In a battery dock, two live metal blades are set into slots from above. A cover must keep them down when wire connectors are pushed on from below, and keep fingers and dirt off their upper edges in those slots.

- Datum: the dock's seat, at the axis of the one screw hole. The battery lies toward negative y.
- The seat's recess is 42.6 mm wide, centred on the screw, and runs from y = -8.7 to 7 mm. It is open toward the battery.
- Blades: 0.8 mm thick, at x = ±15 mm, upper edges level with the seat, ending at y = 4 mm.
- Screw: 2.9 x 9.5 mm tapping screw, pan head 5.5 mm across and 2.4 mm high.
- The battery slides past 5.3 mm above the seat; nothing may touch it.
- 20 V, damp and dust.
- 150 a year, removable for repair.

The cover touches both 20 V blades, so it must insulate. Sintered PA12 does, is tough round a screw, and needs no mould for 150 a year.

It is a 42 x 15.1 mm block that drops into the recess with 0.3 mm at its sides and back, so the recess and the screw locate it and one screw is enough. Its flat underside bears on both blades.

At 4.5 mm thick it stays 0.8 mm under the passing battery. The screw's head has to disappear as well: a 6.5 mm counterbore leaves a 1.8 mm floor, and the head's top then lies at 4.2 mm, below the cover's face. That floor leaves 7.7 mm of the screw for the dock.

The lower edge has a 0.5 mm chamfer, which clears any fillet or stray powder in the recess's corner.

CAD program (build123d, mm):

```python
"""Terminal cap. Keeps the blades down; the origin lies under its screw."""

from build123d import *

CLEAR = {3: 3.4, 4: 4.5}  # clearance holes, ISO 273 medium
LEAD_IN = 0.5
NECK_W = 42
TOWER_END = 79
DOCK_PLAY = 0.3
TERMINAL_CAP_T, TERMINAL_SCREW_Y, TERMINAL_CAP_SEAT, TERMINAL_END = 4.5, 88, 1.8, 95


def span(x0, x1, y0, y1, radius=0, mode=Mode.ADD):
    """A rectangle by its limits, in the open sketch."""
    with Locations(((x0 + x1) / 2, (y0 + y1) / 2)):
        if radius:
            return RectangleRounded(abs(x1 - x0), abs(y1 - y0), radius, mode=mode)
        return Rectangle(abs(x1 - x0), abs(y1 - y0), mode=mode)


with BuildPart() as cap:
    with BuildSketch():
        span(-NECK_W / 2, NECK_W / 2, TOWER_END + 2 * DOCK_PLAY - TERMINAL_SCREW_Y, TERMINAL_END - DOCK_PLAY - TERMINAL_SCREW_Y, 1)
    extrude(amount=TERMINAL_CAP_T)
    chamfer(cap.edges().group_by(Axis.Z)[0], LEAD_IN)
    with Locations((0, 0, TERMINAL_CAP_T)):
        CounterBoreHole(CLEAR[3] / 2, 6.5 / 2, TERMINAL_CAP_T - TERMINAL_CAP_SEAT)

result = cap.part
```
